Roof and upper side wall of a round floor robot. Datum: robot centre on the floor, X forward, Y left, Z up, mm.
- Chassis rim at Z 27: radius 167.5 ahead of X −14, 175 behind. Its nine bosses for 2.9 screws end at Z 33: (131,±33) (118,78) (−21,±165.5) (−88,±140) (−34,±52).
- A lid lies at Z 86 on 6 × 2 magnets at (128,±62) (−132,±58).
- Through the roof: lidar, 72 round, at (90,0); dust bin, X −94 to 19, Y ±44 (±46 from X −28 to −2).
- Through the wall (widths at Z 27; above it the sides lean in 3°, the rear wall's too): chassis rear wall, Y ±53 to Z 82; camera, Y ±70 to Z 75; legs, X 37 to 74, and brush, −22° to −60°, to Z 45; sensor at (12,−163), Z 50 to 58.
- Three 10 mm bumper tabs slide 3 mm at Z 82, about (152,0) (115,±105); hits of 0.2 J. Each side tab has a spring, 4 × 12, behind it and a switch, 7 × 5 × 4, on its inboard side.
- Two springs pull 15 N at (−24,±122,80).
- A 29 × 21 duct leaves at the rear, Y 113 to 131, Z 65 to 81.
- Finger access at (39,±86), to plug in the roof's switches.
- 300,000 a year.

Roof and wall are one ABS injection moulding, 2 mm thick, so no joint shows at the shoulder and the mould opens straight up and down.

The screws sit low, at Z 33, so seven round towers and two square ones reach down from the roof. They are hollow from above: the driver goes in there, the walls stay thin, and the lid hides the holes.

The bumper's tabs run in pockets sunk into the roof. A 4.4 mm boss in each pocket stands in the tab's slot and stops it after 3 mm. Each 15 N spring hooks onto a bar between two cheeks under the roof, reached through a slot from above.

The gaps in the wall all open downward, and their edges lean 3° so that the mould's halves shut without rubbing. Only the duct's outlet needs a slide. The inside corner is left square there, to seat the duct. Two 30 × 28 mm hatches give the finger access.

The part in FreeCAD (millimetres):

```python
"""Top frame. Roof and side wall in one; the lid covers its screws."""

import FreeCAD as App
import Part
from FreeCAD import Vector
from math import copysign, cos, pi, radians, sin, sqrt, tan

WALL = 2
DRAFT = 0.6
SHUT_OFF = 3  # the lean of an edge along which a mould's halves shut on each other
GLUE = 0.06
PILOT = {2.2: 1.75, 2.9: 2.3, 3.5: 2.8}
CLEAR = {2: 2.3, 2.2: 2.5, 2.9: 3.3, 3: 3.3, 3.5: 3.9}
BOSS = {2.2: 4.8, 2.9: 6.2, 3.5: 7.4}
RADIUS = 175
NOSE_R, SHOULDER_X = 167.5, -14  # the body steps in behind the bumper
SEAM_Z, ROOF_Z = 27, 84
ROOF_TOP = ROOF_Z + WALL
LID_NOSE_R = 164
LID_MAGNETS = [(128, 62), (128, -62), (-132, 58), (-132, -58)]
FRAME_SCREWS = [(131, 33), (131, -33), (118, 78), (-21, 165.5), (-21, -165.5), (-88, 140), (-88, -140), (-34, 52), (-34, -52)]
FRAME_SCREW_Z = 33
REAR_HALF, REAR_TOP = 53, 82  # this part of the wall stands on the chassis, so that it is wired and plumbed before the top frame goes on
HATCH, HATCH_Y = (24, 54, -14, 14), 86  # the top frame's switches are plugged in through two hatches
BUMPER_LIP_R = 167
BUMPER_STROKE = 3
TAB_YS, TAB_W, TAB_L, TAB_Z, TAB_BOSS_D = (0, 105, -105), 10, 22, 82, 4.4
BUMPER_SPRING_L = 12
TAB_SWAY = 0.55
WINDOW_TOP = 72
BRUSH_GAP, SIDE_GAP_TOP = (-60, -22), 45
CAMERA_GAP, LEG_GAP = (142, 200, -70.5, 70.5), (37, 74, 146, 172)  # x0, x1, y0, y1 of notches behind the bumper
CONTACT_Y = 35
SWITCH_W = 5
WALL_SENSOR = (12, -163.5)
WALL_SENSOR_Z = 50
WALL_SENSOR_L = 12
WALL_SENSOR_H = 8
WHEEL_D = 70
AXLE_Z = WHEEL_D / 2
SPRING_R = 45
SPRING_Y = 122
ANCHOR_X = -24
BIN_REAR = -94
BIN_FRONT = 19
BIN_HALF = 44
BIN_CATCH_X = -15
BIN_CATCH_W = 16
DUCT_W = 29
OUTLET, OUTLET_ANGLE = (113, 131, 65, 81), 135  # y0, y1, z0, z1 in the rear wall, and its bearing
TURRET_X = 90
TURRET_D = 72

ORIGIN, UP = Vector(0, 0, 0), Vector(0, 0, 1)


def polar(r, angle, centre=(0, 0)):
    return centre[0] + r * cos(radians(angle)), centre[1] + r * sin(radians(angle))


def both(points):
    """The points and their mirror images across the X axis."""
    return [(x, side * y) for side in (1, -1) for x, y in points]


def taper(length, draft=DRAFT):
    """What one wall loses to draft over that length."""
    return length * tan(radians(draft))


def discs(d, places, z0, z1, draft=0):
    """Round pads or holes from height z0 to z1; they narrow by the draft on their way."""
    height = abs(z1 - z0)
    way = Vector(0, 0, copysign(1, z1 - z0))
    if not draft:
        return [Part.makeCylinder(d / 2, height, Vector(x, y, z0), way) for x, y in places]
    return [Part.makeCone(d / 2, d / 2 - taper(height, draft), height, Vector(x, y, z0), way) for x, y in places]


def disc(d, z0, z1, draft=DRAFT):
    return discs(d, [(0, 0)], z0, z1, draft)[0]


def rect(x0, x1, y0, y1, z, r=0):
    """The outline of a rectangle at height z, with its corners rounded by r."""
    if not r:
        return Part.makePolygon([Vector(x0, y0, z), Vector(x1, y0, z), Vector(x1, y1, z), Vector(x0, y1, z), Vector(x0, y0, z)])
    k = r * (1 - sqrt(0.5))
    curves = [
        Part.LineSegment(Vector(x0 + r, y0, z), Vector(x1 - r, y0, z)),
        Part.Arc(Vector(x1 - r, y0, z), Vector(x1 - k, y0 + k, z), Vector(x1, y0 + r, z)),
        Part.LineSegment(Vector(x1, y0 + r, z), Vector(x1, y1 - r, z)),
        Part.Arc(Vector(x1, y1 - r, z), Vector(x1 - k, y1 - k, z), Vector(x1 - r, y1, z)),
        Part.LineSegment(Vector(x1 - r, y1, z), Vector(x0 + r, y1, z)),
        Part.Arc(Vector(x0 + r, y1, z), Vector(x0 + k, y1 - k, z), Vector(x0, y1 - r, z)),
        Part.LineSegment(Vector(x0, y1 - r, z), Vector(x0, y0 + r, z)),
        Part.Arc(Vector(x0, y0 + r, z), Vector(x0 + k, y0 + k, z), Vector(x0 + r, y0, z)),
    ]
    return Part.Wire([c.toShape() for c in curves])


def grown(box, by):
    x0, x1, y0, y1 = box
    return x0 - by, x1 + by, y0 - by, y1 + by


def block(box, z0, z1, draft=DRAFT, r=0):
    """A block on x0, x1, y0, y1 from height z0 to z1; it narrows by the draft on its way, and r rounds its corners at z0."""
    loss = taper(abs(z1 - z0), draft)
    end = rect(*grown(box, -loss), z1, r - loss if r else 0)
    return Part.makeLoft([rect(*box, z0, r), end], True, True)


def body(rear_r, nose_r, shoulder_x, top):
    """Round behind the shoulders, and stepped in ahead of them for the bumper."""
    rear = disc(2 * rear_r, SEAM_Z, top).common(block((-200, shoulder_x, -200, 200), SEAM_Z, top))
    nose = disc(2 * nose_r, SEAM_Z, top).rotated(ORIGIN, UP, 180)  # its seam lies inside the rear
    return rear.fuse(nose).removeSplitter()


def roof_fillet(wall_r, start, end, r=WALL / 2):
    """Rounds the inner corner of wall and roof between two bearings; wall_r is the wall's inner radius at the seam."""
    lean = radians(DRAFT)
    x = wall_r - taper(ROOF_Z - r - SEAM_Z) - r / cos(lean)
    z = ROOF_Z - r
    foot, middle, head = [Vector(x + r * cos(a), 0, z + r * sin(a)) for a in (lean, (lean + pi / 2) / 2, pi / 2)]
    # the back of the section is sunk into the wall and the roof
    back = Part.makePolygon([
        head,
        Vector(head.x, 0, ROOF_Z + 1),
        Vector(foot.x + 1, 0, ROOF_Z + 1),
        Vector(foot.x + 1, 0, foot.z),
        foot,
    ])
    section = Part.Face(Part.Wire([Part.Arc(foot, middle, head).toShape(), *back.Edges]))
    return section.rotated(ORIGIN, UP, start).revolve(ORIGIN, UP, end - start)


REAR_INNER = RADIUS - 2.2


def side_notches(end):
    """For the folded legs and the side brush's arm, from the seam down into the chassis or up into the top frame"""
    x0, x1, y0, y1 = LEG_GAP
    legs = [block(box, SEAM_Z, end, SHUT_OFF) for box in ((x0, x1, y0, y1), (x0, x1, -y1, -y0))]
    start, stop = BRUSH_GAP
    corners = [(0, 0), polar(300, start), polar(300, stop), (0, 0)]
    wedge = Part.Face(Part.makePolygon([Vector(x, y, SEAM_Z) for x, y in corners]))
    # both sides lean in as the slice moves out along its middle
    shift = taper(end - SEAM_Z, SHUT_OFF) / sin(radians((stop - start) / 2))
    return [*legs, wedge.extrude(Vector(*polar(shift, (start + stop) / 2), end - SEAM_Z))]


def tab_root(y):
    """Where a tab leaves the bumper's lip."""
    return sqrt(BUMPER_LIP_R**2 - y * y)


def tab_boss(y):
    return tab_root(y) - 15, y


def tab_pocket(y):
    """x0, x1, y0, y1; the side pockets hold a spring behind the tab, and a switch beside it."""
    half, beside = TAB_W / 2 + 0.3 + TAB_SWAY * bool(y), SWITCH_W + 1
    return tab_root(y) - TAB_L - (BUMPER_SPRING_L if y else BUMPER_STROKE + 1), 180, y - half - beside * (y > 0), y + half + beside * (y < 0)


def bumper_switch(y):
    return tab_root(y) - TAB_L + 1, y - (TAB_W / 2 + SWITCH_W / 2 + 1.2) * (1 if y > 0 else -1)


ROUND_TOWERS = [(x, y) for x, y in FRAME_SCREWS if abs(y) < LID_NOSE_R]
SPRING_ANCHORS, ANCHOR_CHEEKS, ANCHOR_Z = both([(ANCHOR_X, SPRING_Y)]), (-7, 4, -6.6, 6.6), AXLE_Z + SPRING_R - WALL


def corner_towers(half, reach, r, z0, z1):
    """The two screw towers that are square, and run into the wall's corner."""
    return [
        block((x - half, x + half, *sorted((y - copysign(half, y), y + copysign(reach, y)))), z0, z1, r=r)
        for x, y in FRAME_SCREWS
        if (x, y) not in ROUND_TOWERS
    ]


def frame_notches():
    """In the top frame's wall: for legs and side brush, the camera, the chassis's rear wall and the wall sensor"""
    sensor = block((-WALL_SENSOR_L / 2 - 2.5, WALL_SENSOR_L / 2 + 2.5, -8, 8), SEAM_Z, WALL_SENSOR_Z + WALL_SENSOR_H + 1, SHUT_OFF)
    return [
        *side_notches(SIDE_GAP_TOP),
        block(CAMERA_GAP, SEAM_Z, WINDOW_TOP + 3, SHUT_OFF),
        block((-200, -150, -REAR_HALF - 0.2, REAR_HALF + 0.2), SEAM_Z, REAR_TOP + 0.2, SHUT_OFF),
        sensor.translated(Vector(*WALL_SENSOR, 0)),
    ]


def switch_slots():
    """The bumper switches' leads go down through them"""
    return [block((x - 19, x - 5, y - 2, y + 2), ROOF_TOP, TAB_Z - WALL, SHUT_OFF) for x, y in map(bumper_switch, TAB_YS[1:])]


frame = body(RADIUS, NOSE_R, SHOULDER_X, ROOF_TOP)
frame = frame.cut(body(RADIUS - WALL, NOSE_R - WALL, SHOULDER_X - WALL, ROOF_Z))

# the roof's inner corner is round; the fillets end inside the square screw towers
duct = block((0, 200, -DUCT_W / 2 - 2, DUCT_W / 2 + 2), SEAM_Z, ROOF_TOP).rotated(ORIGIN, UP, OUTLET_ANGLE)
rear_fillet = roof_fillet(RADIUS - WALL, 97, 263).cut(duct)  # a square corner seats the emptying duct
nose_fillet = roof_fillet(NOSE_R - WALL, -95.5, 95.5)
frame = frame.fuse([*rear_fillet.Solids, nose_fillet]).removeSplitter()

# screw towers, magnet cups and the pockets of the bumper's tabs
tower_limit = disc(2 * RADIUS - 2.4, ROOF_Z, FRAME_SCREW_Z)
towers = discs(11, ROUND_TOWERS, ROOF_Z, FRAME_SCREW_Z, DRAFT)
towers += [tower.common(tower_limit) for tower in corner_towers(5.9, 12, 2.5, ROOF_Z, FRAME_SCREW_Z)]
frame = frame.fuse(towers).removeSplitter()
frame = frame.cut(discs(7.6, ROUND_TOWERS, ROOF_TOP, FRAME_SCREW_Z + WALL, DRAFT) + corner_towers(3.9, 5.2, 1.5, ROOF_TOP, FRAME_SCREW_Z + WALL))
frame = frame.cut(discs(CLEAR[2.9], FRAME_SCREWS, FRAME_SCREW_Z, FRAME_SCREW_Z + WALL))
frame = frame.fuse(discs(9.4, LID_MAGNETS, ROOF_Z, ROOF_Z - 2.4)).removeSplitter()
frame = frame.cut(discs(6 + GLUE, LID_MAGNETS, ROOF_TOP, ROOF_Z - 1))
frame = frame.cut(discs(6.3, LID_MAGNETS, ROOF_TOP, ROOF_Z + 1))
tab_limit = disc(2 * NOSE_R - 2.4, ROOF_Z, TAB_Z - WALL)
for y in TAB_YS:
    place = [tab_boss(y)]
    frame = frame.fuse(block(grown(tab_pocket(y), WALL), ROOF_Z, TAB_Z - WALL).common(tab_limit)).removeSplitter()
    frame = frame.cut(block(tab_pocket(y), ROOF_TOP, TAB_Z))
    frame = frame.fuse(discs(BOSS[2.2] + 2 * taper(4 - WALL), place, TAB_Z - WALL, TAB_Z - 4, DRAFT)).removeSplitter()
    frame = frame.cut(discs(PILOT[2.2] + taper(0.1), place, TAB_Z - 4, TAB_Z - 4 + 0.1, DRAFT))
    frame = frame.fuse(discs(TAB_BOSS_D, place, TAB_Z, TAB_Z + 2.3)).removeSplitter()
    frame = frame.cut(discs(PILOT[2.2], place, TAB_Z + 3, TAB_Z - 4))
frame = frame.cut(switch_slots())

# the springs' slots and anchor bars
for anchor in SPRING_ANCHORS:
    at = Vector(*anchor, 0)
    frame = frame.fuse(block(ANCHOR_CHEEKS, ROOF_Z, ANCHOR_Z, SHUT_OFF).translated(at)).removeSplitter()
    frame = frame.cut([block(box, ROOF_TOP, ANCHOR_Z - 0.1).translated(at) for box in ((-10, -3, -4.5, 4.5), (0, 84, -4.5, 4.5))])
    frame = frame.cut(block((-3.5, 0.5, -4.4, 4.4), ROOF_TOP, AXLE_Z + SPRING_R + 1.5).translated(at))

# openings for the turret and the bin, and the notches in the wall
frame = frame.cut(discs(TURRET_D + 1, [(TURRET_X, 0)], ROOF_Z, ROOF_TOP))
frame = frame.cut([
    block((BIN_REAR - 1, BIN_FRONT + 1, -BIN_HALF - 1.6, BIN_HALF + 1.6), ROOF_Z, ROOF_TOP, 0, 4),
    block((BIN_CATCH_X - BIN_CATCH_W, BIN_CATCH_X + BIN_CATCH_W, -BIN_HALF - 3.2, BIN_HALF + 3.2), ROOF_Z, ROOF_TOP, 0, 1),
])
frame = frame.cut(frame_notches())

# a tongue behind the chassis's rear wall, the hatches and the emptying outlet
tongue = block((-200, -150, CONTACT_Y - 10, CONTACT_Y + 10), ROOF_Z, REAR_TOP - 2.5, 3)
tongue = tongue.common(disc(2 * REAR_INNER - 0.4, ROOF_Z, REAR_TOP - 2.5, 3))
tongue = tongue.cut(disc(2 * REAR_INNER - 4, ROOF_Z, REAR_TOP - 2.5, -3))
frame = frame.fuse(tongue).removeSplitter()
frame = frame.cut([block(HATCH, ROOF_TOP, ROOF_Z, 0, 4).translated(Vector(0, side * HATCH_Y, 0)) for side in (1, -1)])
outlet = block(OUTLET, -135, -108, DRAFT, 3).rotated(ORIGIN, Vector(1, 1, 1), 120)  # drawn in y and z; heights run along +x
frame = frame.cut(outlet).removeSplitter()

result = frame
Part.show(result)
```
